Please design the lid of our outdoor robot base. Customers bolt up to 30 kg on top, with M5 or M6 threads they cut themselves, on one plane at z 285. Datum: floor under the body's middle, y to the tail.

- Tub rim: z 242, 666×400, corners cut 100×91, 2 mm cord 3.5 inside the edge and round the radio at x ±43.5, y −208.5; M5 threads at (±158,±261), (±186,±116), (0,319), (±48.5,−323).
- Radio, 72 wide, standing on z 242 from y −315 to −239: stays in the open, reached from the nose.
- Sixteen ultrasonic heads, M18×1, bezel 25, looking outward near z 262: (±74,−333), (±62,333), (±138,±299), (±200,±57), (±200,±175). The last four must see past tyres whose crowns are at x ±260, z 268.
- Two M16×1.5 sockets, 26 apart, mid right side.
- Sonar board: M3 at (±56,±46), z 266. Cable clips: M4 at (±120,±92), z 266.

Rain; 100 a year.

A lid with this many bosses is cast: A356 in sand, wall 4.5, deck 4, with ribs 10 deep under the deck. Fourteen pads rise 5 above the deck and are milled to one plane. They are 9 thick, which is 1.5 diameters of M6 thread, and stay undrilled.

A level head at z 262 would face a tyre crown at 268. The four beside the wheels therefore sit at z 266 on faces that lean back 15°. Over the crown, 63.5 further out, the beam's axis is at 283, so it passes 15 above the tread.

The heads' twelve bosses on the sides and corners are hollow, so they stay near the wall's thickness and freeze with it. Those at nose and tail are solid. A notch 80 wide, running back to y −212, leaves the radio in the open. Each cover screw has a flat seat milled at z 246, in a niche of the wall or beside the notch.

CAD program (CadQuery, mm):

```python
"""Cover. Sand cast and painted blue; the pads, the sonar faces, the lip's edge and its underside, which presses on the tub's cord, are milled, and masked from the paint."""

import math
import cadquery as cq

HALF_L, HALF_W = 333, 200
END_HALF, SIDE_HALF = 100, 242  # half of the straight end, half of the straight side
CORNER_ANGLE = math.degrees(math.atan2(HALF_L - SIDE_HALF, HALF_W - END_HALF))
BAND_R = 10
JOINT_Z = 242
LIP_Z, SCREW_SEAT_Z, DECK_Z, PAD_Z = 247, 246, 280, 285
COVER_INSET, COVER_DRAFT, COVER_CORNER_R, COVER_EDGE_R = 4, 6, 9, 5
COVER_WALL, DECK_T = 4.5, 4
CEILING_Z = DECK_Z - DECK_T
NOTCH_W, NOTCH_END, NOTCH_R, NOTCH_SCOOP = 80, -212, 8, 21
SCREW_INSET, SCREW_SEAT_D, NICHE_W = 14, 10, 20
NOSE_SCREW, SIDE_SCREW_Y = (48.5, -323), 116
PAD_PITCH, PAD_L = 113, 36
MIDDLE_PAD_W, SIDE_PAD_W, SIDE_PAD_X = 100, 42, 147
CORNER_PAD_W, CORNER_PAD_L, CORNER_PAD_X, CORNER_PAD_Y = 66, 72, 142, 197
SONAR_Z, SONAR_BOSS_R, SONAR_BOSS_TOP, BOSS_LEAN, BOSS_BLEND = 262, 18, 279, 7, 3
SONAR_BOSS_T, SONAR_THREAD = 14, 18  # M18 x 1
MIDDLE_SONAR_Y, WHEEL_SONAR_Y = 57, 175
WHEEL_SONAR_TILT, WHEEL_SONAR_Z, WHEEL_SONAR_INSET = 15, 266, 3.5  # the boss beside each wheel leans back, so that its head looks over the tread
HOLLOW_FLARE, HOLLOW_R = 8, 2  # the hollow behind a sonar boss: how far each side opens toward its mouth, its corners
PORT_BOSS, PORT_BOSS_FLAT = (-HALF_W, 0, 180), 16  # for the payload's two sockets, on the right side
PORT_PITCH, PORT_THREAD = 26, 16  # M16 x 1.5
RIB_T, RIB_H, RIB_X, RIB_YS = 4, 10, 88, (-150, 150)


def on_corner(along, inset, sx, sy):
    """A place on a cut corner, measured from the body's end, and the way that the corner faces."""
    a = math.radians(CORNER_ANGLE)
    x, y = END_HALF + along * math.cos(a) - inset * math.sin(a), HALF_L - along * math.sin(a) - inset * math.cos(a)
    return sx * x, sy * y, math.degrees(math.atan2(sy * math.cos(a), sx * math.sin(a)))


SONARS = [place for s in (1, -1) for place in (
    (s * 74, -HALF_L, -90), on_corner(51, 0, s, -1), *[(s * HALF_W, y, 90 - s * 90) for y in (-WHEEL_SONAR_Y, -MIDDLE_SONAR_Y, MIDDLE_SONAR_Y, WHEEL_SONAR_Y)],
    on_corner(51, 0, s, 1), (s * 62, HALF_L, 90))]
END_SONARS = [place for place in SONARS if abs(place[1]) == HALF_L]  # their bosses are solid, the others hollow
WHEEL_SONARS = [place for place in SONARS if abs(place[1]) == WHEEL_SONAR_Y]
NICHES = [*[on_corner(91, SCREW_INSET, sx, sy) for sx in (1, -1) for sy in (-1, 1)],
          *[(s * (HALF_W - SCREW_INSET), y, 90 - s * 90) for s in (1, -1) for y in (-SIDE_SCREW_Y, SIDE_SCREW_Y)], (0, HALF_L - SCREW_INSET, 90)]
COVER_SCREWS = [(x, y) for x, y, _ in NICHES] + [(s * NOSE_SCREW[0], NOSE_SCREW[1]) for s in (1, -1)]
PITCH = {3: 0.5, 4: 0.7, 5: 0.8, 6: 1}
CLEAR = {3: 3.4, 4: 4.5, 5: 5.5, 6: 6.6}
SONAR_BOARD_Z = CEILING_Z - 10
SONAR_POSTS = [(x, y) for x in (-56, 56) for y in (-46, 46)]
CLIPS = [(sx * 120, sy * 92) for sx in (1, -1) for sy in (-1, 1)]


def facing(x, y, heading, z=0):
    """An upright place at x, y, z that looks along the heading; its own y points up."""
    a = math.radians(heading)
    return cq.Location(cq.Plane(origin=(x, y, z), xDir=(-math.sin(a), math.cos(a), 0), normal=(math.cos(a), math.sin(a), 0)))


LEANING_SEAT = cq.Location((0, WHEEL_SONAR_Z, -WHEEL_SONAR_INSET), (1, 0, 0), -WHEEL_SONAR_TILT)  # from the upright plane of a boss beside a wheel


def sonar_seat(place):
    """The face under a sonar head's bezel, looking along its beam."""
    return facing(*place) * LEANING_SEAT if place in WHEEL_SONARS else facing(*place, SONAR_Z)


PORTS = [facing(*PORT_BOSS, SONAR_Z) * cq.Location((s * PORT_PITCH / 2, 0, 0)) for s in (1, -1)]  # the payload's power, its data


def placed(tool, places):
    """Copies of a solid, one at each place."""
    return cq.Workplane().newObject([tool.val().moved(place) for place in places])


def tapped(m, deep):
    """The room of a tapped hole below z = 0: its thread, at the major diameter, and the tap drill's end under it."""
    core = (m - PITCH[m]) / 2
    drilled = deep + 3 * PITCH[m]
    section = [(0, 0), (m / 2, 0), (m / 2, -deep), (core, -deep), (core, -drilled), (0, -drilled - core * math.tan(math.radians(20)))]
    return cq.Workplane("XZ").polyline(section).close().revolve(360, (0, 0, 0), (0, 1, 0))


def outline():
    """The body's outline."""
    half = [(END_HALF, -HALF_L), (HALF_W, -SIDE_HALF), (HALF_W, SIDE_HALF), (END_HALF, HALF_L)]
    return cq.Workplane().polyline([*half, *[(-x, y) for x, y in reversed(half)]]).close()


def level(body, z):
    """A body's largest level face at a height."""
    faces = body.faces("|Z").filter(lambda f: abs(f.Center().z - z) < 0.1)
    return max(faces.vals(), key=lambda f: f.Area())


def deck_plan(wall=0):
    """The foot of the cover's wall, with a niche for each screw; with a wall, the foot of the room inside."""
    x, y = NOTCH_W / 2 + 2 + wall, -HALF_L + COVER_INSET + wall
    recess = [(x + NOTCH_SCOOP + 9, y - 9), (x, y + NOTCH_SCOOP), (x, NOTCH_END + 2 + wall)]
    recess = [*recess, *[(-u, v) for u, v in reversed(recess)], recess[0]]
    niches = [cq.Location((u, v, 0), (0, 0, 1), heading) * cq.Location((20 - COVER_CORNER_R - wall, 0, 0)) for u, v, heading in NICHES]
    return (
        cq.Sketch()
        .face(outline().offset2D(-COVER_INSET - wall, "intersection").val())
        .polygon(recess, mode="s")
        .push(niches)
        .rect(40, NICHE_W + 2 * wall, mode="s")
        .reset()
        .vertices()
        .fillet(COVER_CORNER_R)
    )


def lip():
    """The cover's lip, round the nose recess."""
    recess = (
        cq.Workplane(origin=(0, NOTCH_END - HALF_L / 2, 0))
        .rect(NOTCH_W, HALF_L)
        .extrude(LIP_Z - JOINT_Z)
        .edges("|Z")
        .fillet(NOTCH_R)
    )
    return outline().extrude(LIP_Z - JOINT_Z).edges("|Z").fillet(BAND_R).cut(recess).translate((0, 0, JOINT_Z))


def pad(width, length, outer_r=3):
    """A mounting pad, drafted down to the deck; outer_r rounds its corner at +x, +y."""
    def section(grow):
        return (
            cq.Sketch()
            .rect(width + 2 * grow, length + 2 * grow)
            .vertices(">X and >Y")
            .fillet(outer_r + grow)
            .reset()
            .vertices("<X or <Y")
            .fillet(3 + grow)
            .reset()
        )

    high = PAD_Z - DECK_Z
    foot, face = section(high * math.tan(math.radians(10))), section(0)
    return cq.Workplane(origin=(0, 0, DECK_Z)).placeSketch(foot, face.moved(cq.Location((0, 0, high)))).loft()


def pads():
    """The fourteen mounting pads."""
    corner = pad(CORNER_PAD_W, CORNER_PAD_L, 12).translate((CORNER_PAD_X, CORNER_PAD_Y, 0))
    sides = [cq.Location((s * SIDE_PAD_X, k * PAD_PITCH, 0)) for s in (1, -1) for k in (-1, 0, 1)]
    middle = [cq.Location((0, k * PAD_PITCH, 0)) for k in (-1, 0, 1, 2)]
    return (
        corner.mirror("YZ", union=True)
        .mirror("XZ", union=True)
        .union(placed(pad(SIDE_PAD_W, PAD_L), sides))
        .union(placed(pad(MIDDLE_PAD_W, PAD_L), middle))
    )


def arch(flat=0, base=LIP_Z, grow=0, origin=(0, 0, 0)):
    """A boss's face, standing on the lip or another base; a flat in its top widens it, and grow moves its sides and top out."""
    r, lean = SONAR_BOSS_R + grow, math.radians(BOSS_LEAN)
    x, z = flat / 2 + r * math.cos(lean), SONAR_BOSS_TOP - SONAR_BOSS_R + r * math.sin(lean)
    foot = x + (z - base) * math.tan(lean)
    face = cq.Workplane(origin=origin).moveTo(-foot, base).lineTo(foot, base).lineTo(x, z)
    if flat:
        top = SONAR_BOSS_TOP + grow
        face = face.tangentArcPoint((flat / 2, top), relative=False).lineTo(-flat / 2, top)
    return face.tangentArcPoint((-x, z), relative=False).close()


def blended(body, bosses):
    """A body with bosses, blended along the seams where they meet above the lip."""
    drawn = cq.Compound.makeCompound(body.edges().vals() + bosses.edges().vals())

    def is_seam(edge):
        if edge.Center().z < LIP_Z + 1:
            return False
        return cq.Vertex.makeVertex(*edge.positionAt(0.5).toTuple()).distance(drawn) > 0.001

    return body.union(bosses).edges().filter(is_seam).fillet(BOSS_BLEND)


def cover_outside():
    """The cover's outer form: lip, drafted wall, blended bosses and pads."""
    wall = (
        cq.Workplane(origin=(0, 0, LIP_Z))
        .placeSketch(deck_plan())
        .extrude(DECK_Z - LIP_Z, taper=COVER_DRAFT)
        .edges(">Z")
        .fillet(COVER_EDGE_R)
    )

    bosses = placed(arch().extrude(-SONAR_BOSS_T), [facing(*place) for place in SONARS if place[0] > 0])
    left = cq.Workplane().box(2 * HALF_W, 4 * HALF_L, 2 * DECK_Z, centered=(False, True, False))
    bossed = blended(wall, bosses).intersect(left).mirror("YZ", union=True)
    bossed = blended(bossed, placed(arch(PORT_BOSS_FLAT).extrude(-SONAR_BOSS_T), [facing(*PORT_BOSS)]))

    # the wall's foot, blended into the lip
    low = cq.Workplane().box(4 * HALF_W, 4 * HALF_L, LIP_Z + 3, centered=(True, True, False))
    cover = wall.intersect(low).union(lip())
    cover = cover.newObject(level(cover, LIP_Z).innerWires()[0].Edges()).fillet(2)

    cover = cover.union(bossed).union(pads())
    feet = [edge for foot in level(cover, DECK_Z).innerWires() for edge in foot.Edges()]
    return cover.newObject(feet).fillet(2)


def boss_hollow(leaning=False):
    """The room behind a sonar boss's face: it flares with the blend outside to leave an even wall, and the lip keeps its width for the gasket."""
    sections = [
        arch(base=JOINT_Z + COVER_WALL + flare, grow=flare - COVER_WALL, origin=(0, -flare, -deep)).val()
        for deep, flare in ((COVER_WALL, 0), (SONAR_BOSS_T, HOLLOW_FLARE))
    ]
    hollow = cq.Workplane(obj=cq.Solid.makeLoft(sections)).faces("<Y").edges("not |X").fillet(HOLLOW_R + 0.5)
    if leaning:
        front = cq.Workplane(origin=(0, 0, -COVER_WALL)).rect(100, 100).extrude(50)
        hollow = hollow.cut(placed(front, [LEANING_SEAT]))
    behind_face = hollow.faces().filter(lambda f: f.normalAt().z > 0.9)
    return behind_face.edges().fillet(HOLLOW_R)


def cover_ribs():
    """The ribs under the deck: a slab, less the drafted bays between them."""
    run = RIB_H * math.tan(math.radians(3))
    pitch_x, pitch_y = 2 * RIB_X, RIB_YS[1] - RIB_YS[0]
    plan = (
        cq.Sketch()
        .rect(pitch_x - RIB_T - 1 + 2 * run, pitch_y - RIB_T - 1 + 2 * run)
        .vertices()
        .fillet(4 + run)
        .reset()
    )
    bay = cq.Workplane(origin=(0, 0, CEILING_Z - RIB_H)).placeSketch(plan).extrude(RIB_H, taper=3)
    bays = placed(bay, [cq.Location((i * pitch_x, j * pitch_y, 0)) for i in (-1, 0, 1) for j in (-1, 0, 1)])
    return cq.Workplane(origin=(0, 0, CEILING_Z - RIB_H)).rect(2 * HALF_W, 2 * HALF_L).extrude(RIB_H).cut(bays)


def cover_room():
    """The room under the deck, round its ribs and bosses."""
    post = cq.Workplane(obj=cq.Solid.makeCone(5, 5.6, CEILING_Z - SONAR_BOARD_Z))
    return (
        cq.Workplane(origin=(0, 0, JOINT_Z))
        .placeSketch(deck_plan(COVER_WALL - 0.5))
        .extrude(CEILING_Z - JOINT_Z, taper=COVER_DRAFT)
        .cut(cover_ribs())
        .cut(placed(post, [cq.Location((x, y, SONAR_BOARD_Z)) for x, y in SONAR_POSTS + CLIPS]))
        .edges(">Z")
        .fillet(3)
        .union(placed(boss_hollow(), [facing(*place) for place in SONARS if place not in END_SONARS + WHEEL_SONARS]))
        .union(placed(boss_hollow(leaning=True), [facing(*place) for place in WHEEL_SONARS]))
    )


screws = [cq.Location((x, y, SCREW_SEAT_Z)) for x, y in COVER_SCREWS]
cover = (
    cover_outside()
    .cut(cover_room())
    # the leaning faces
    .cut(placed(cq.Workplane().circle(2 * SONAR_BOSS_R).extrude(SONAR_BOSS_T), [sonar_seat(place) for place in WHEEL_SONARS]))
    .cut(placed(cq.Workplane().circle(SONAR_THREAD / 2).extrude(-16), [sonar_seat(place) for place in SONARS]))
    .cut(placed(cq.Workplane().circle(PORT_THREAD / 2).extrude(-16), PORTS))
    .cut(placed(cq.Workplane().circle(SCREW_SEAT_D / 2).extrude(2), screws))
    .cut(placed(cq.Workplane().circle(CLEAR[5] / 2).extrude(JOINT_Z - SCREW_SEAT_Z), screws))
)
for places, m in ((SONAR_POSTS, 3), (CLIPS, 4)):
    cover = cover.cut(placed(tapped(m, 2 * m), [cq.Location((x, y, SONAR_BOARD_Z), (1, 0, 0), 180) for x, y in places]))

result = cover
```
